A prosthetic hand's 24 mm aluminium spigot is turned by hand in a metal receiver on the forearm, and this part is the bearing between them. Heights count from the receiver's lower face: its 28 mm bore runs from there up to a lock groove at 10.4 mm, and below the face a room 1.2 mm high and 34.6 mm in diameter is free. The spigot comes in from above and ends at 1 mm with a 0.8 mm chamfer; it carries an O-ring of 2 mm cord in a 2.7 mm groove centred at 5 mm, whose floor is 20.7 mm in diameter, which must seal against sweat and splashes. The load is 15 N at the fingertips, up to 3 N m of bending at the wrist, and 300 are needed a year.

The bush has to run smoothly against aluminium, give the O-ring a clean bore and stand 3 N m of bending. Turned acetal slides well without depending on grease and doesn't corrode.

The outside is 28.08 mm for a press fit in the 28 mm bore. Pressing closes the inside by the same 0.08 mm, so I turn it to 24.2 mm and get 24.12 mm, which leaves 0.12 mm of running play. The O-ring then has (24.12 - 20.7) / 2 = 1.71 mm for its 2 mm cord, a squeeze of 0.29 mm or 15%, which seals against sweat and splashes. A flange 1 mm thick stops against the receiver's lower face and fits the 1.2 mm below it. The top ends 0.1 mm short of the lock groove.

The O-ring's groove splits the spigot into two lands about 5 mm apart, so 3 N m puts 600 N on each. The lower land is 1.85 mm long: 600 / (24 × 1.85) = 14 MPa, far below acetal's yield of some 60 MPa. At the top, a taper 1.2 mm long and 0.6 mm deep leads the O-ring in without cutting it.

The part in CadQuery (millimetres):

```python
"""Wrist bush. The receiver's lower face, from which the brief counts heights, is at z = -22 here; z points up."""

import cadquery as cq

RECEIVER_END = -22
GROOVE_BOTTOM = -11.6
BUSH_R, BUSH_BORE_R, BUSH_FIT = 14, 12.1, 0.08

r, top = BUSH_R + BUSH_FIT / 2, GROOVE_BOTTOM - 0.1
bush = (
    cq.Workplane("XZ")  # the side view: x to the right, z up, its normal toward -y
    .polyline([
        (BUSH_BORE_R, RECEIVER_END - 1),
        (r + 1.5, RECEIVER_END - 1),
        (r + 1.5, RECEIVER_END),
        (r, RECEIVER_END),
        (r, top - 0.4),
        (r - 0.4, top),
        (BUSH_BORE_R + 0.6, top),
        (BUSH_BORE_R, top - 1.2),
    ])
    .close()
    .revolve(360, (0, 0, 0), (0, 1, 0))
)

result = bush
```
